- A blue ring that finishes the mouth of a delivery robot's nose, where a white collar meets a dark recess with a laser scanner in it.
- All outlines are upright ovals with the same two centres, 161 apart. Datum: the collar's front face.
- Collar: bore radius 64.7, front edge radius 76.
- The recess's lining ends 3.3 behind the datum.
- At assembly the ring passes over shelves of 62 radius.
- The scanner turns about an upright axis 3 ahead of the datum, on the centre line. It must keep a clear view of at least 170 degrees ahead.
- Outdoors; hands touch it. One per robot, 12 a year.

The scanner's view decides how far the ring may stand out. At 5 mm it reaches 2 ahead of the scanner's axis, at about 65 to the side: atan(2 / 65) is under 2 degrees lost on each side, so some 176 remain.

The face runs from radius 62.5 to 73. Inside, that leaves 0.5 round the shelves as it passes over them. Outside, it ends 3 short of the collar's edge, so a white line frames it. Both front edges are rounded to 3.

A spigot behind the face centres the ring for bonding. It has a radius of 64.5, which is 0.2 less than the bore, is 2 thick, and enters 3, so it stops just before the lining.

It is sintered in PA12, smoothed and painted blue. As a separate piece it needs no masking against the white collar.

CAD program (CadQuery, mm):

```python
"""Nose rim, drawn where it sits on the robot: the front points to -y, z is the height over the floor,
and the datum, the collar's front face, lies at y = -505."""

import cadquery as cq

WALL = 3
NOSE_LOW = 137
NOSE_HIGH = 298
RECESS_R = 62.5
RIM_R = 73
COLLAR_FRONT = -505
LINER = 2


def oval(r, y):
    """The nose's upright oval at y."""
    return cq.Workplane("XZ", origin=(0, y, (NOSE_LOW + NOSE_HIGH) / 2)).slot2D(
        NOSE_HIGH - NOSE_LOW + 2 * r, 2 * r, 90
    )


result = (
    oval(RIM_R, COLLAR_FRONT)
    .extrude(5)
    .union(oval(RECESS_R + LINER, COLLAR_FRONT).extrude(-WALL))  # spigot
    .cut(oval(RECESS_R, COLLAR_FRONT).extrude(5, both=True))
    .faces("<Y")
    .edges()
    .fillet(3)
)
```
